A robot's turret is turned by a toothed rack with a piston at each end. This part is the oil cylinder round one piston. Distances run along the rack from the pinion's axis.

- Piston: 40 mm, with one O-ring. The O-ring travels from 45.5 to 202.5 mm, the piston's end face to 209.5 mm.
- Inboard, an iron guide block ends at 62 mm. Its face has a 48 mm recess, 22.5 mm deep, round the rack, and four M6 threads on a 63 mm circle.
- Outboard, a screwed cap has its floor at 213 mm. From its mouth at 193 mm it has an M48 × 1.5 thread 9.5 mm long; next to the floor is a 45 mm plain bore with an O-ring.
- A lock ring, M48 × 1.5 and 6 mm thick, tightens against the cap.
- A 3 mm buffer ring sits in the bore against the cap.
- A frame wall runs 43 mm to one side of the rack's axis, and the underside of the frame's deck 40 mm above it.
- Oil at 63 bar, and 80 bar while braking; up to 10 kN end thrust.
- 100 a year.

The seal's travel sets the length. The bore begins at 40 mm, 5.5 mm before the O-ring's innermost place, and runs to the cap's floor at 213 mm: 173 mm in all. That leaves room for the buffer, with 0.5 mm between it and the piston.

I turn it from C45 tube and grind the 40 mm bore for the sliding seal. A 48 mm spigot, 22 mm long, centres it in the block, and a 76 mm flange, 10 mm thick, takes the four screws and stays 5 mm off the frame wall and 2 mm under the deck.

At the outer end an 8 mm nose runs through the cap's O-ring and centres the cap. The nose is the thinnest place, 2.5 mm, where the hoop stress is at most 8 × 20/2.5 = 64 MPa. The thread runs on past the cap to hold the lock ring, so the cap can be backed off until its port points the right way.

The model, in build123d:

```python
"""Rack barrel. z = 0 is its inboard end, 40 mm from the pinion's axis; z runs outboard along the rack's axis."""

import math
from collections import namedtuple
from build123d import *

CLEAR = {3: 3.4, 4: 4.5, 5: 5.5, 6: 6.6, 8: 9, 10: 11, 16: 17.5}
PORT = (12, 1.5)
SLIP = 0.03
POINT = math.tan(math.radians(20)) / 2  # height of a drill's point for each mm of its diameter
RACK_D = 40
BLOCK_Y = 62
BARREL_Y = 40
BARREL_L = 173
BARREL_FLANGE = 10
PIN_D = 16
EYE_W = 21


def polar(radius, angle):
    return radius * math.cos(math.radians(angle)), radius * math.sin(math.radians(angle))


def circle_of(diameter, count, start=0):
    return [polar(diameter / 2, start + 360 * k / count) for k in range(count)]


BARREL_BOLTS = circle_of(63, 4, 45)
Ram = namedtuple("Ram", "bore rod thread outside port pin eye_w eye floor guide piston piston_thread tip stroke closed gaps port_turn")
Gaps = namedtuple("Gaps", "spear boss")
SHOULDER_RAM = Ram(40, 20, 48, 58, PORT, PIN_D, EYE_W, 18, 18, 11, 14, 12, 16, 150, 303.5, Gaps(0.12, 0.07), 0)
RECESS = 20
NOSE = 8
LOCK_RING_T = 6
UP = (0, 0, 1)
AHEAD = (1, 0, 0)


def on(point, way=UP, x=None):
    """A place at point whose z looks along way."""
    return Plane(origin=point, z_dir=way, x_dir=x or (UP if abs(way[0]) > 1e-9 else AHEAD)).location


def spots(points, z=0, way=UP):
    return [on((x, y, z), way) for x, y in points]


def outline(corners, plane=Plane.XY):
    """A sketch through corners (x, y) or (x, y, radius)."""
    with BuildSketch(plane) as sketch:
        Polygon(*[c[:2] for c in corners], align=None)
        for x, y, radius in (c for c in corners if len(c) > 2):
            fillet(sketch.vertices().sort_by_distance((x, y, 0))[0], radius)
    return sketch.sketch


def half_section(*corners):
    """The section of a round piece through corners (diameter, z) or (diameter, z, chamfer)."""
    points = [Vector(c[0] / 2, c[1]) for c in corners]
    path = []
    for k, (corner, point) in enumerate(zip(corners, points)):
        beside = (points[k - 1], points[(k + 1) % len(points)])
        path += [point + (p - point).normalized() * corner[2] for p in beside] if len(corner) > 2 else [point]
    return outline([(p.X, p.Y) for p in path], Plane.XZ)


def groove(face, root, start, width):
    """Corners of a groove in a half section; width is negative where the section runs down."""
    return (face, start), (root, start), (root, start + width), (face, start + width)


def sink(places, *corners):
    """Cuts a round form at each place."""
    with BuildPart() as cutter:
        revolve(half_section(*corners), Axis.Z)
    with Locations(*places):
        add(cutter.part, mode=Mode.SUBTRACT)


def holes(places, d, depth):
    sink(places, (0, 0), (d, 0), (d, -depth), (0, -depth - POINT * d))


def tube_end(ram, z, way):
    """Corners of a tube's threaded end, from its face inward: a nose that centres it and runs through the O-ring, the thread and its relief."""
    nose = ram.thread - 3 - SLIP
    return [(ram.bore, z, 0.5), (nose, z, 0.7), (nose, z + way * NOSE),
            (ram.thread, z + way * NOSE, 1), *groove(ram.thread, ram.thread - 2.3, z + way * (RECESS + LOCK_RING_T + 1), way * 4)]


seat, d = BLOCK_Y - BARREL_Y, SHOULDER_RAM.thread
with BuildPart() as part:
    revolve(half_section((RACK_D, 0, 1), (d - SLIP, 0, 0.5), (d - SLIP, seat), (76, seat, 0.5),
                         (76, seat + BARREL_FLANGE, 0.5), (d, seat + BARREL_FLANGE),
                         *tube_end(SHOULDER_RAM, BARREL_L, -1)[::-1]), Axis.Z)
    holes(spots(BARREL_BOLTS, seat + BARREL_FLANGE), CLEAR[6], BARREL_FLANGE)

result = part.part
```
